- Job: first reduction in a toy robot's gearbox. It takes the drive from a worm and passes it to a spur gear beside it.
- Datum: the plane through the worm's axis, square to this gear's own axis.
- Worm: acetal, single start, right hand, module 0.5, pitch diameter 5 mm, axis 7 mm from this gear's axis. The reduction here is 18 to 1.
- Next gear: acetal, 26 teeth, module 0.5, 20 degree pressure angle, centres 10 mm apart, face from 2.3 to 5.0 mm. It needs 14 teeth to mesh with.
- Fixed steel pin, 2 mm diameter, between shell bosses whose faces lie at -3.2 and +9.6 mm.
- 500 rpm running; 17 mN m when the motor stalls. Greased, indoors.
- 50,000 a year.

Both neighbours are acetal, so I mould this gear in nylon to avoid running like on like. Wheel and pinion are one piece, which needs no joint to carry the torque.

The 18 teeth slant 5.7 degrees, the worm's lead angle. They are only 2.4 mm wide, so the gear can turn about 3 degrees as it leaves the mould and needs no unscrewing core. The straight 14-tooth pinion runs from 1.2 to 5.2 mm and covers the next gear's whole face. At stall its teeth carry 17 / 3.5 = 4.9 N, about 13 MPa over 2.7 mm.

The hub runs from -3 to 9.4 mm, which leaves 0.2 mm at each boss, and its 2.2 mm bore runs freely on the pin. The gate's stub would rub on a boss, so it sits in a well 0.6 mm deep in the hub's end.

CAD program (build123d, mm):

```python
"""Worm wheel."""

import math
from build123d import *

DRAFT = 0.6
MODULE, PRESSURE_ANGLE, BACKLASH = 0.5, 20, 0.1
WORM_D = 5
WHEEL_TEETH = 18
FIRST_PINION = 14
GEAR_FROM = -3
GEAR_TO = 9.4
GEAR_HUB_D = 4.2
GEAR_BORE = 2.2
WHEEL_FACE = (-1.2, 1.2)
FIRST_PINION_TO = 5.2
GATE_ROOM, GATE_WELL_W = 0.6, 1.4  # for the stub that a pin gate leaves on a gear's hub


def polar(radius, degrees):
    return radius * math.cos(math.radians(degrees)), radius * math.sin(math.radians(degrees))


def slope(depth, degrees=DRAFT):
    return depth * math.tan(math.radians(degrees))


def outline(points):
    """A polygon as it stands, whichever way its points run."""
    turn = sum(a[0] * b[1] - a[1] * b[0] for a, b in zip(points, [*points[1:], points[0]]))
    return Face(Wire.make_polygon(points if turn > 0 else points[::-1]))


def span(x0, x1, y0, y1):
    return outline([(x0, y0), (x1, y0), (x1, y1), (x0, y1)])


def bore(radius, start, end, lead, drafted=False):
    """A hole along z with a lead-in at both ends; if drafted, it widens both ways from its middle."""
    mouth, waist = radius + drafted * slope((end - start) / 2), [(radius, (start + end) / 2)] * drafted
    return turned([(0, start), (mouth + lead, start), (mouth, start + lead), *waist, (mouth, end - lead), (mouth + lead, end), (0, end)])


def turned(points):
    """A solid of revolution about z from (radius, z) points."""
    with BuildPart() as solid:
        with BuildSketch(Plane.XZ):
            add(outline(points))
        revolve(axis=Axis.Z)
    return solid.part


WORM_LEAD = math.pi * MODULE
LEAD_ANGLE = math.degrees(math.atan(MODULE / WORM_D))


def teeth(count, start, end, helix=0.0):
    """An involute gear about z, with a tooth on +x half way up; helix: the teeth's slant, right-handed."""
    pitch_r = MODULE * count / 2
    base_r, tip_r, root_r = pitch_r * math.cos(math.radians(PRESSURE_ANGLE)), pitch_r + MODULE, pitch_r - 1.25 * MODULE
    involute = lambda r: math.tan(math.acos(base_r / r)) - math.acos(base_r / r)
    half = lambda r: math.degrees((WORM_LEAD - BACKLASH) / 4 / pitch_r + involute(pitch_r) - involute(max(r, base_r)))
    low = max(base_r, root_r + 0.25 * MODULE)
    with BuildLine() as tooth:
        for side in (-1, 1):
            ThreePointArc(*[polar(r, side * half(r)) for r in (low, (low + tip_r) / 2, tip_r)])
        Line(polar(tip_r, -half(tip_r)), polar(tip_r, half(tip_r)))
        ThreePointArc(polar(low, half(low)), polar(root_r, 180 / count), polar(low, 360 / count - half(low)))  # round root
    with BuildPart() as gear:
        twist = math.degrees(slope(end - start, helix) / pitch_r)
        with BuildSketch(Plane.XY.offset(start)) as plan:
            add(Face(Wire([edge.rotate(Axis.Z, k * 360 / count - twist / 2) for k in range(count) for edge in tooth.edges()])))
        if helix:
            add(Solid.extrude_linear_with_rotation(plan.sketch.face(), (0, 0, start), (0, 0, end - start), twist))
        else:
            extrude(amount=end - start)
    return gear.part


def gear_hub(widest):
    r = GEAR_HUB_D / 2
    return turned([(0, GEAR_FROM), (r - slope(widest - GEAR_FROM), GEAR_FROM), (r, widest), (r - slope(GEAR_TO - widest), GEAR_TO), (0, GEAR_TO)])


with BuildPart() as gear:
    add(teeth(WHEEL_TEETH, *WHEEL_FACE, LEAD_ANGLE))  # slanted to the worm's lead, and narrow enough to leave its mould
    add(teeth(FIRST_PINION, WHEEL_FACE[1], FIRST_PINION_TO))
    add(gear_hub(WHEEL_FACE[1]))
    add(bore(GEAR_BORE / 2, GEAR_FROM, GEAR_TO, 0.2), mode=Mode.SUBTRACT)
    with BuildSketch(Plane.XY.offset(GEAR_TO)):  # a well keeps the gate under the face that runs on the shell's boss
        add(span(0, GEAR_HUB_D, -GATE_WELL_W / 2, GATE_WELL_W / 2))
    extrude(amount=-GATE_ROOM, mode=Mode.SUBTRACT)

result = gear.part
```
